Design the foot that carries the rear edge of a panel-mounted transformer and also its earth point.

Datum: the midpoint between the foot's two panel screws, with x along the line through them and y to the rear.

- The panel screws are M6 or 1/4 in, at x = ±34 mm. Drilling in x can be 2 mm out.
- The transformer's steel core rests on the foot over x = ±20.5 mm. Its vertical side face is at y = +4.1 mm, and the core lies forward of it.
- An M4 clinch stud stands upward behind the core and takes a 9 mm washer, which must stay 3 mm clear of that face.
- The underside lies flat on the panel.

The panel may be vertical. The whole unit is then up to 2.2 kg, with its centre 40 mm off the panel and a second row of screws 68 mm away. The cabinet can be damp. 40,000 a year.

The foot is a flat blank, so one stamping from 3 mm S235 strip gives the outline, both slots and the stud hole. Mild steel also welds readily to the core, and a coat of black varnish after welding keeps rust off. Varnish insulates, so a plated nut is first tightened on the stud against the bare foot. The coat seals that joint, but must be kept off the nut's top, where the earth lug seats, and off the thread above it.

It is 86 mm long. The slots are 12 x 7.5 mm: a 1/4 in screw can shift 2.8 mm either way along x, which covers the drilling error. They leave 3 mm of steel at each end, one strip thickness, which still pierces cleanly.

The strip runs from y = -7.75 to +19.25 mm. The 4 mm stud hole sits at y = 12, so the washer's edge is at 7.5, 3.4 mm behind the core. Behind the hole 5.25 mm of steel remains.

Weight hardly loads it. On a vertical panel the upper pair of screws pulls 22 x 40 / 68 = 13 N. Half of that on a 13.5 mm lever, over a 27 x 3 mm section, gives about 2 MPa.

The model, in build123d:

```python
"""Rear foot."""

from build123d import *

ON_FLOOR = (Align.CENTER, Align.CENTER, Align.MIN)
FOOT_L, FOOT_W, FOOT_T = 86, 15.5, 3
MOUNT, SLOT_L, SLOT_W = 68, 12, 7.5
EAR, STUD_Y = 11.5, 12  # the rear foot is that much wider, and has the earth stud that far behind its slots
STUD_D = 4


def make_foot():
    with BuildPart() as foot:
        with BuildSketch():
            Rectangle(FOOT_L, FOOT_W)
            with GridLocations(MOUNT, 0, 2, 1):
                SlotOverall(SLOT_L, SLOT_W, mode=Mode.SUBTRACT)
        extrude(amount=FOOT_T)
    return foot.part


with BuildPart() as foot:
    add(make_foot())
    with Locations((0, (FOOT_W + EAR) / 2, 0)):
        Box(FOOT_L, EAR, FOOT_T, align=ON_FLOOR)
    with Locations((0, STUD_Y, 0)):
        Hole(STUD_D / 2)

result = foot.part
```
